A picking arm's elbow needs a seat for its lower bearing: 20 x 27 x 4 mm with a flange of 28.5 x 0.8 at its lower end, loaded sideways with about 70 N. From the elbow's upright axis, with x pointing outward along the arm, the only support is the flat lower edge of the arm's web, 10 mm thick from y -24.25 to -14.25 and ending at x 2, which has M3 threads at x -24 and -14 and 3 mm dowels at x -31 and -7, all at y -19.25. The forearm's leaf swings 6 mm below that edge and must pass the seat with 2 mm to spare, of which the bearing's flange takes 0.8. Twenty arms a year work in damp air.

Leaf and spare gap leave exactly 4 mm, so the seat is a flat plate 4 mm thick that hangs under the web and reaches sideways round the axis. Its outline keeps 4 mm of wall round the bearing and narrows to a tail along the web.

The bearing goes in from below until its flange meets the plate, which sets its height without a step in the bore. The seat is 26.99, a light press, with a 0.3 lead-in on that side. The M3 screws are countersunk, so no head uses up the gap to the leaf.

The load acts up to 27 mm from the middle of the dowels, which stand 24 apart. Each takes at most 70 x 27 / 24 + 35 = 114 N, so the screws only clamp. The outline is laser-cut from 6061; then seat and dowel holes are finished in one set-up, because their distance places the joint's axis. Anodising keeps off the damp; seat and dowel holes are plugged for it, as a layer of 0.01 would narrow them by as much and double the bearing's press.

The part in FreeCAD (millimetres):

```python
"""Elbow seat plate."""

import math

import FreeCAD as App
import Part
from FreeCAD import Vector

CLEAR = {2: 2.4, 2.5: 2.9, 3: 3.4, 4: 4.5, 5: 5.5, 6: 6.6, 8: 9}
FINE_LEAD_IN = 0.3
PRESS = 0.02
UP = Vector(0, 0, 1)
DOWN = Vector(0, 0, -1)


def grid(us, vs):
    return [(u, v) for u in us for v in vs]


def on_z(z, points):
    return [Vector(x, y, z) for x, y in points]


XM430 = dict(w=28.5)
F6704 = dict(d=27)
LINK_T = 10
LINK_BACK = -XM430["w"] / 2
LINK_FACE, LINK_MID = LINK_BACK - LINK_T, LINK_BACK - LINK_T / 2
PLATE_T = 4
SEAT_WALL = 4
SEAT_FIT = 0.01
DOWEL_D = 3
DOWEL_EYE = DOWEL_D + PRESS
NECK_SCREWS = grid((-24, -14), (LINK_MID,))
NECK_DOWELS = grid((-31, -7), (LINK_MID,))


def drill(places, d, depth, way=UP):
    """Cylinders into the work; way points out of it."""
    return [Part.makeCylinder(d / 2, depth, p, way * -1) for p in places]


def countersink(places, m, depth, way=UP):
    cones = [Part.makeCone(1.12 * m, 0, 1.12 * m, p, way * -1) for p in places]
    return drill(places, CLEAR[m], depth, way) + cones


def lead_in(places, d, way=UP):
    r = d / 2 + FINE_LEAD_IN
    return [Part.makeCone(r, 0, r, p, way * -1) for p in places]


def outline(points):
    """A closed face through points (u, v, corner radius)."""
    corners = [Vector(u, v, 0) for u, v, _ in points]
    arcs = []
    for i, (u, v, radius) in enumerate(points):
        corner = corners[i]
        back = (corners[i - 1] - corner).normalize()
        ahead = (corners[(i + 1) % len(corners)] - corner).normalize()
        half = back.getAngle(ahead) / 2
        inward = (back + ahead).normalize()
        reach = radius / math.tan(half)
        start = corner + back * reach
        middle = corner + inward * (radius / math.sin(half) - radius)
        end = corner + ahead * reach
        arcs.append((start, middle, end))
    edges = []
    for i, (start, middle, end) in enumerate(arcs):
        edges.append(Part.Arc(start, middle, end).toShape())
        edges.append(Part.LineSegment(end, arcs[(i + 1) % len(arcs)][0]).toShape())
    return Part.Face(Part.Wire(edges))


radius = F6704["d"] / 2 + SEAT_WALL
bore = F6704["d"] - SEAT_FIT
outside = DOWN

tail, face = NECK_DOWELS[0][0] - 4, PLATE_T * (outside == UP)
part = outline([
    (radius, radius, radius - 0.5),
    (radius, -radius / 2, 10),
    (2, LINK_FACE, 2),
    (tail, LINK_FACE, 2),
    (tail, LINK_BACK + 2, 2),
    (-radius / 2, radius, 10),
]).extrude(UP * PLATE_T)

cuts = drill(on_z(PLATE_T, [(0, 0)]), bore, PLATE_T)
cuts += drill(on_z(PLATE_T, NECK_DOWELS), DOWEL_EYE, PLATE_T)
cuts += countersink(on_z(face, NECK_SCREWS), 3, PLATE_T, outside)
cuts += lead_in(on_z(face, [(0, 0)]), bore, outside)
for tool in cuts:
    part = part.cut(tool)

result = part.removeSplitter()
Part.show(result)
```
